- Hub of a driven wheel on a 40 kg service robot; it turns on a fixed axle.
- Datum: the hub's inner face, on the wheel's axis.
- Tyre: a bonded rubber ring, 100 mm bore and 30 mm wide, flush with the datum.
- Bearings: two of 20 × 32 × 7 mm, starting at 0 and 17 mm. Their outer rings turn with the hub.
- A retaining ring on the axle follows the second bearing and needs a free radius of 13.5 mm.
- Drive: a coupling flange faces the outer side, 0.5 mm from the tyre's edge plane. Four M4 x 12 screws on a 21 mm radius join it, each through a 5 mm long bush.
- Loads: 245 N on the wheel, 5 N m peak torque.
- Wet floors, 90 rpm. 200 a year.

All the faces that matter are round and share one axis, so the hub is turned from a slice of 6061-T6 bar and anodised. Casting would need a tool and the same turning afterwards.

The body is 100 × 30 mm. Because the outer rings turn under load, they are pressed into 31.98 mm seats. A 10 mm land of 29 mm bore between the seats sets their spacing. The outer seat runs on to the face, which leaves room for the retaining ring. The wheel's middle, at 15 mm, falls between the bearings, so neither is overhung.

At peak torque each screw passes 5 / (4 × 0.021) = 60 N. The M4 threads are 10 mm deep for 7 mm of screw.

Eight 20 mm holes on a 36 mm radius remove about 200 g. They leave a 4 mm rim under the tyre and 7.5 mm spokes.

The model, in CadQuery:

```python
"""Wheel hub."""

import cadquery as cq

WHEEL_W = 30
HUB_D = 100
BEARING_W = 7
BEARING_STEP = 17
BEARING_SEAT = 31.98
HUB_BORE, HUB_HOLE, HUB_HOLE_CIRCLE = 29, 20, 36
COUPLING_CIRCLE = 21
BLOCK_THREAD = 10

result = (
    cq.Workplane("XY")
    .circle(HUB_D / 2)
    .circle(HUB_BORE / 2)
    .extrude(WHEEL_W)
    # N7 seats for two 6804
    .faces("<Z")
    .workplane()
    .hole(BEARING_SEAT, BEARING_W)
    .faces(">Z")
    .workplane()
    .hole(BEARING_SEAT, WHEEL_W - BEARING_STEP)
    .faces("<Z or >Z")
    .edges()
    .chamfer(0.5)
    .faces(">Z")
    .workplane()
    .polarArray(HUB_HOLE_CIRCLE, 22.5, 360, 8)
    .hole(HUB_HOLE)
    .faces(">Z")
    .workplane()
    .polarArray(COUPLING_CIRCLE, 0, 360, 4)
    .hole(4, BLOCK_THREAD)
)
```
